- One pole of a water-cooled, single-turn transformer output. It leads 600 A at 30 to 80 kHz, and water at up to 5 bar, between a coil connection and a copper cylinder.
- Datum: the block's front face; x from the head's middle, height from the connection's axis.
- Connection: a 14 mm brass stem at x 18.5, height 0, entering 3 from the front. Water comes through its 6 mm bore.
- Cylinder: 38 outside, 36 inside, at x 41, height 47.5, ending 11 behind the datum. A 32 mm sleeve inside it runs through to the front face. Water flows between the two.
- An insulating disc is cemented to the front round the sleeve.
- An upright stands 14 behind the datum, tapped M5 at x 46, height -4. It carries about 17 N here.
- The opposite pole, at up to 150 V, mirrors this one: stay 4 clear of the middle.
- Ferrite rings are already on the cylinder when the block is joined to it. They crack at brazing heat.
- 1,000 a year.

Current and water take the same way, so one piece of copper does both. It is milled from both sides, then cross-drilled.

The 14 mm of thickness is used up from the back: 3 mm of socket for the cylinder, 8 mm of water gallery, and 3 mm of land that seals round the sleeve. A 6 mm hole, drilled at mid-thickness from the lower edge, crosses the 7 mm drilling behind the stem and runs on into the gallery. Its mouth is plugged.

Plug and stem are silver-brazed first. Cylinder and sleeve follow with soft solder, because of the ferrite. All these seats are 0.2 mm larger than their parts, so that the filler can run in.

The outline is drawn taut round three circles. One of 24 mm radius leaves 4.9 mm of copper round the cylinder's socket. One of 14 mm round the stem ends 4.5 mm from the middle, so the two poles are 9 mm apart. The third, of 10 mm, holds the 5.5 mm screw hole, and its size makes the lower edge level.

CAD program (CadQuery, mm):

```python
"""Right terminal block. Its front face lies at z = 0 and its back at z = -14; x counts from the head's middle.
y is the height, with the connection's axis at y = 131.5."""

import math
import cadquery as cq

CLEAR = {3: 3.4, 4: 4.5, 5: 5.5, 6: 6.6, 8: 9}
DRILL_POINT = 140
FITTING_BORE = 6
UNION_X = 18.5
UNION_Z = 131.5
CORE_X, CORE_Z = 41, 179
CYLINDER_D = 38
CYLINDER_WALL = 1
SLEEVE_D = 32
BRAZE_GAP = 0.2
BRAZE_DEPTH = 3
BLOCK_T = 14
BLOCK_R = 24
BLOCK_LOBE = 14
BLOCK_SCREW_X = 46
MOUNT_Z = 127.5


def point_length(d):
    return d / 2 / math.tan(math.radians(DRILL_POINT / 2))


def drilled(d, depth, mouth):
    """Blind holes that end in the drill's point."""
    return (
        cq.Workplane("XZ", origin=mouth)
        .polyline([(0, 0), (d / 2, 0), (d / 2, -depth), (0, -depth - point_length(d))])
        .close()
        .revolve(360, (0, 0), (0, 1))
    )


STEM_D = 14
STEM_DRILL = (7, 9)
CROSS_L = 53
JACKET_STEPS = [
    (CYLINDER_D + BRAZE_GAP, BRAZE_DEPTH),
    (CYLINDER_D - 2 * CYLINDER_WALL, BLOCK_T - BRAZE_DEPTH),
    (SLEEVE_D + BRAZE_GAP, BLOCK_T),
]


def cross_drilling():
    """The drilling from the lower edge, past the stem's axis, into the water gallery."""
    along = cq.Plane(
        origin=(UNION_X, UNION_Z, -BLOCK_T / 2),
        xDir=(0, 0, 1),
        normal=(CORE_X - UNION_X, CORE_Z - UNION_Z, 0),
    )
    return (
        cq.Workplane(along)
        .workplane(offset=-BLOCK_LOBE - 1)
        .circle(FITTING_BORE / 2)
        .extrude(CROSS_L + 1)
    )


def belt(circles):
    """The outline drawn taut round (x, y, radius) circles, listed anticlockwise."""
    runs = []
    for (x0, y0, r0), (x1, y1, r1) in zip(circles, circles[1:] + circles[:1]):
        out = math.atan2(y1 - y0, x1 - x0) - math.acos((r0 - r1) / math.hypot(x1 - x0, y1 - y0))
        runs.append([(x + r * math.cos(out), y + r * math.sin(out)) for x, y, r in ((x0, y0, r0), (x1, y1, r1))])
    outline = cq.Workplane("XY").moveTo(*runs[0][0])
    for (_, end), (following, _) in zip(runs, runs[1:] + runs[:1]):
        outline = outline.lineTo(*end).tangentArcPoint(following, relative=False)
    return outline.close()


terminal = belt([
    (UNION_X, UNION_Z, BLOCK_LOBE),
    (BLOCK_SCREW_X, MOUNT_Z, MOUNT_Z - UNION_Z + BLOCK_LOBE),
    (CORE_X, CORE_Z, BLOCK_R),
]).extrude(-BLOCK_T)

for d, depth in JACKET_STEPS:
    terminal = terminal.cut(
        cq.Workplane("XY", origin=(CORE_X, CORE_Z, -BLOCK_T)).circle(d / 2).extrude(depth)
    )

terminal = (
    terminal
    .cut(cross_drilling())
    .cut(
        cq.Workplane("XY", origin=(UNION_X, UNION_Z, 0))
        .circle((STEM_D + BRAZE_GAP) / 2)
        .extrude(-BRAZE_DEPTH)
    )
    .cut(drilled(*STEM_DRILL, (UNION_X, UNION_Z, 0)))
    .cut(
        cq.Workplane("XY", origin=(BLOCK_SCREW_X, MOUNT_Z, 0))
        .circle(CLEAR[5] / 2)
        .extrude(-BLOCK_T)
    )
)

result = terminal
```
